We need 400 legs a year for a 490 g quadcopter that lands on grass and sometimes crashes. Each leg leans inward 10°. In its own plane, with x aft and y up the slope from the ground, it bolts to a skid on its outer face with two M2.5 screws at (−18, 6) and (2.5, 6). The underside of the lower frame plate crosses it at y = 71. It enters a 20.3 mm wide slot there and a 12.3 mm slot in the upper plate, between y = 85.8 and 88.3. Both slots are centred on x = −2 and take 3 mm of thickness. Between the plates, a block behind it offers M2.5 threads at (−7.5, 80.2) and (3.5, 80.2). A clumsy landing puts 15 N straight up on one leg, and a broken leg must be changed with hand tools.

The slots allow a flat piece 3 mm thick, so the leg is laser-cut from acetal sheet, which bends a long way before it breaks. The same piece serves both sides.

Shoulders wider than the slot bear on the lower plate's underside and take the landing load, so it doesn't hang on the screws. Above them a 20 mm tongue fills the lower slot and a 12 mm tab enters the upper one, both with 0.5 mm lead-ins. Two 2.9 mm holes take the screws into the block; undoing them frees the leg.

At the upper of two curved 5 mm slots, 57 mm up, the 15 N has a lever of 57 x sin 10° plus half the thickness, about 11.4 mm. About 12 mm of width remains there: 171 N mm / 18 mm³ = 9.5 MPa. That is low for acetal, so the slots can stay and save weight. The foot spreads forward to reach both skid bolts.

The part in build123d (millimetres):

```python
"""Leg."""

import math
from build123d import *

SHEET, GEAR_SHEET = 2.5, 3  # thickness of the frame plates; of the leg
SIDES = (1, -1)  # aft, forward
M25_HOLE = 2.7
M25_WIDE_HOLE = 2.9
LEAD_IN = 0.5
LOWER_Z = 70
FRAME_GAP = 12
LOWER_TOP = LOWER_Z + SHEET
UPPER_Z = LOWER_TOP + FRAME_GAP
UPPER_TOP = UPPER_Z + SHEET
LEG_LEAN = 10
SKID_BOLTS = [(-18, 6), (2.5, 6)]
LEG_FRONT = [(-5, 64, 15), (1, 50, 30), (-2, 28, 40), (-12, 13, 16), (-23, 10.5, 4), (-23, 1, 4)]
LEG_REAR = [(7.5, 1, 4), (7.5, 10, 3.5), (-0.5, 12, 3), (12, 28, 40), (17, 50, 55)]
SHOULDER_FRONT, SHOULDER_REAR = -15, 12
LEG_SLOTS = [((1.5, 23), (5.5, 31), (7.5, 40)), ((8.3, 50), (7.5, 57), (5, 64))]  # three points on each centre line
LEG_SLOT_WIDE = 5
TONGUE_X = -2
TONGUE_WIDE = 20
TAB_WIDE = 12
LEAN = math.radians(LEG_LEAN)
SHOULDER_Y = LOWER_Z / math.cos(LEAN)
TONGUE_Y = UPPER_Z / math.cos(LEAN)
TAB_Y = UPPER_TOP / math.cos(LEAN)
KEEPER_PITCH, KEEPER_Y = 11, (LOWER_TOP + FRAME_GAP / 2 + GEAR_SHEET * math.sin(LEAN)) / math.cos(LEAN)
KEEPERS = [(TONGUE_X + s * KEEPER_PITCH / 2, KEEPER_Y) for s in SIDES]  # two screws clamp the tongue to the leg block


def outline(corners):
    with BuildSketch(mode=Mode.PRIVATE) as shape:
        turning = sum(a[0] * b[1] - a[1] * b[0] for a, b in zip(corners, corners[1:] + corners[:1]))
        Polygon(*[c[:2] for c in (corners if turning > 0 else corners[::-1])], align=None)
        for x, y, radius in corners:
            fillet(shape.vertices().sort_by_distance((x, y, 0))[0], radius)
    return shape.sketch


def discs(holes, d=None):
    with BuildSketch(mode=Mode.PRIVATE) as shape:
        for hole in holes:
            with Locations(hole[:2]):
                Circle((d or hole[2]) / 2)
    return shape.sketch


with BuildPart() as leg:
    with BuildSketch() as flat:
        add(outline(LEG_FRONT + LEG_REAR + [(SHOULDER_REAR, SHOULDER_Y, 1), (SHOULDER_FRONT, SHOULDER_Y, 0.5), (SHOULDER_FRONT, SHOULDER_Y - 2, 1)]))
        for wide, top in ((TONGUE_WIDE, TONGUE_Y), (TAB_WIDE, TAB_Y)):
            with Locations((TONGUE_X, SHOULDER_Y)):
                Rectangle(wide, top - SHOULDER_Y, align=(Align.CENTER, Align.MIN))
            chamfer(flat.vertices().group_by(Axis.Y)[-1], LEAD_IN)
        for points in LEG_SLOTS:
            SlotArc(Edge.make_three_point_arc(*points), LEG_SLOT_WIDE, mode=Mode.SUBTRACT)
        add(discs(SKID_BOLTS, M25_HOLE), mode=Mode.SUBTRACT)
        add(discs(KEEPERS, M25_WIDE_HOLE), mode=Mode.SUBTRACT)
    extrude(amount=GEAR_SHEET)

result = leg.part
```
